- Covers the sloping console of a laboratory balance: seals it, shows the display and passes finger presses to seven switches.
- Datum: centreline x = 0; v runs up the slope, with v = 0 at the height of the upper corners.
- Lies in a recess 0.3 mm deep. Its corners are at x = ±97.9, v = 0.4 and x = ±101.9, v = -83.4. Upper and lower edges bow 7.5 mm downward in the middle; corner radii are 3.4 mm above and 6.4 mm below.
- A clear pane, 132 x 38 mm, lies flush with the recess floor, centred at v = -39. The opening under it is 126.6 x 32.6 mm.
- Switches at (0, -78.5), (±26.5, -78), (±53, -76) and (±85, -45.5), in 11 mm holes. Their plungers stand 1.1 mm above the recess floor and travel 0.25 mm.
- Wiped with a damp cloth. 3,000 a year.

The overlay must flex at seven places and seal everywhere else, so it is one sheet of polyester film, 0.254 mm thick. With its adhesive it fills the 0.3 mm recess. The outline stays 0.4 mm inside the recess, so that it can be laid in by hand.

Each key is a dome, 14 mm across at its foot, 10 mm on top and 1.2 mm high. The adhesive lifts it by 0.046 mm, so its underside stands 0.15 mm over the plunger. A resting key thus doesn't load the switch, and it trips after about 0.4 mm. The foot is wider than the 11 mm hole, so the dome stands on the console all round.

The window is cut out at 126 x 32 mm. The film thus laps the clear pane by 3 mm all round and seals its edge, and no film lies over the digits.

The domes are formed hot first. Window and outline are routed afterwards, so they are placed from the finished domes.

CAD program (OpenSCAD, mm):

```openscad
// Key overlay.

$fn = 96;

NOSE_R = 480;
OVERLAY_X = 97.5;
OVERLAY_LOW_X = 101.5;
OVERLAY_H = 83;
OVERLAY_BOW = 7.5;
FILM = 0.254;
WINDOW_W = 126;
WINDOW_H = 32;
WINDOW_V = -39;
KEYS = [[-85, -45.5], [-53, -76], [-26.5, -78], [0, -78.5], [26.5, -78], [53, -76], [85, -45.5]];
KEY_D = 14;
KEY_TOP_D = 10;
KEY_H = 1.2;

LOW_FILLET = 6;
TOP_FILLET = 3;
WINDOW_FILLET = 1;
eps = 0.01;

// Points along an arc, without its end point
function arc(c, r, a0, a1, n = 24) =
    [for (i = [0 : n - 1])
        let (a = a0 + (a1 - a0) * i / n)
        c + r * [cos(a), sin(a)]];

// Direction from p to q
function heading(p, q) = atan2(q[1] - p[1], q[0] - p[0]);

// Radius of an arc from its half chord and its rise
function bow_radius(half, rise) = (half * half + rise * rise) / (2 * rise);

// Where two circles cross, to the right of the line from c1 to c2
function crossing(c1, r1, c2, r2) =
    let (
        d = norm(c2 - c1),
        e = (c2 - c1) / d,
        a = (r1 * r1 - r2 * r2 + d * d) / (2 * d),
        h = sqrt(r1 * r1 - a * a)
    )
    c1 + a * e + h * [e[1], -e[0]];

module overlay_plan() {
    // Side arc
    side_r = NOSE_R * 2;
    low = [OVERLAY_LOW_X, -OVERLAY_H];
    top = [OVERLAY_X, 0];
    chord = top - low;
    half = norm(chord) / 2;
    side_c = (low + top) / 2
        - sqrt(side_r * side_r - half * half) * [chord[1], -chord[0]] / norm(chord);

    // Bowed top and bottom arcs
    top_r = bow_radius(OVERLAY_X, OVERLAY_BOW);
    top_c = [0, top_r - OVERLAY_BOW];
    low_r = bow_radius(OVERLAY_LOW_X, OVERLAY_BOW);
    low_c = [0, low_r - OVERLAY_H - OVERLAY_BOW];

    // Corner fillet centres
    low_f = crossing(side_c, side_r - LOW_FILLET, low_c, low_r - LOW_FILLET);
    top_f = crossing(side_c, side_r - TOP_FILLET, top_c, top_r + TOP_FILLET);

    right = concat(
        arc(low_c, low_r, -90, heading(low_c, low_f)),
        arc(low_f, LOW_FILLET, heading(low_c, low_f), heading(side_c, low_f)),
        arc(side_c, side_r, heading(side_c, low_f), heading(side_c, top_f)),
        arc(top_f, TOP_FILLET, heading(side_c, top_f), heading(top_f, top_c)),
        arc(top_c, top_r, heading(top_c, top_f), -90),
        [[0, -OVERLAY_BOW]]
    );
    left = [for (i = [len(right) - 2 : -1 : 1]) [-right[i][0], right[i][1]]];

    polygon(concat(right, left));
}

// Dome on z = 0, with a short skirt below it
module key_dome() {
    flank_r = bow_radius((KEY_D - KEY_TOP_D) / 2, KEY_H);
    flank_c = [KEY_TOP_D / 2, KEY_H - flank_r];

    rotate_extrude()
        polygon(concat(
            [[0, -eps], [KEY_D / 2, -eps]],
            arc(flank_c, flank_r, heading(flank_c, [KEY_D / 2, 0]), 90),
            [[KEY_TOP_D / 2, KEY_H], [0, KEY_H]]
        ));
}

module window() {
    translate([0, WINDOW_V, -eps])
        linear_extrude(FILM + 2 * eps)
            offset(r = WINDOW_FILLET)
                offset(delta = -WINDOW_FILLET)
                    square([WINDOW_W, WINDOW_H], center = true);
}

module domes() {
    for (p = KEYS)
        translate(p)
            key_dome();
}

module overlay() {
    difference() {
        union() {
            linear_extrude(FILM)
                overlay_plan();
            translate([0, 0, FILM])
                domes();
        }
        window();
        domes();
    }
}

overlay();
```
